- Short pipe that takes building water from a heat exchanger's elbow to an outlet header.
- The header is a 114.3 mm pipe, running square to this one, with a 70 mm hole in its side.
- The other end meets a weld elbow of 76.1 x 3 mm, whose end face lies 245 mm from the header's axis.
- Both joints are welded and must hold 9 bar.
- Flow: 631 l/min.
- The frame holds the header at one end only, so this pipe may carry up to 300 N of its weight.
- Treated building water, indoors.
- Yearly need: 900.

The elbow sets the tube at 76.1 x 3 mm, and 631 l/min through its 70.1 mm bore makes 2.7 m/s, which is fine for a short branch. I use stainless 304 so that it welds to the elbow like for like. Hoop stress at 9 bar is 0.9 x 76.1 / 6 = 11 MPa. The header's 300 N, 245 mm out, adds 300 x 245 / 12,100 = 6 MPa in bending.

One end is square for a butt weld to the elbow. The other is coped to sit on the header, with its bore over the 70 mm hole. The alternative, pushing the tube through a larger hole, would leave an edge standing in the header's flow. The cope is cut to 114.45 mm, 0.15 over the pipe, so it seats without rocking. Its points reach to about 43 mm from the header's axis, which makes the piece 202 mm long overall. It is sawn, coped, TIG welded and passivated.

CAD program (OpenSCAD, mm):

```openscad
// Long stub.

$fn = 192;

MAIN_D = 114.3;
d = 76.1;
wall = 3;
ELBOW = 95;  // centre to end of EN 10253 weld elbows
PORT_Y = -60;
OUTLET_Y = 280;
COPE_START = 42;

length = OUTLET_Y - PORT_Y - ELBOW;

module pipe() {
    translate([0, 0, COPE_START])
        linear_extrude(height = length - COPE_START)
            difference() {
                circle(d = d);
                circle(r = d / 2 - wall);
            }
}

// shaped to sit on the main, whose axis runs along x through the origin
module main() {
    rotate([0, 90, 0])
        cylinder(h = d + 0.2, d = MAIN_D + 0.15, center = true);
}

difference() {
    pipe();
    main();
}
```
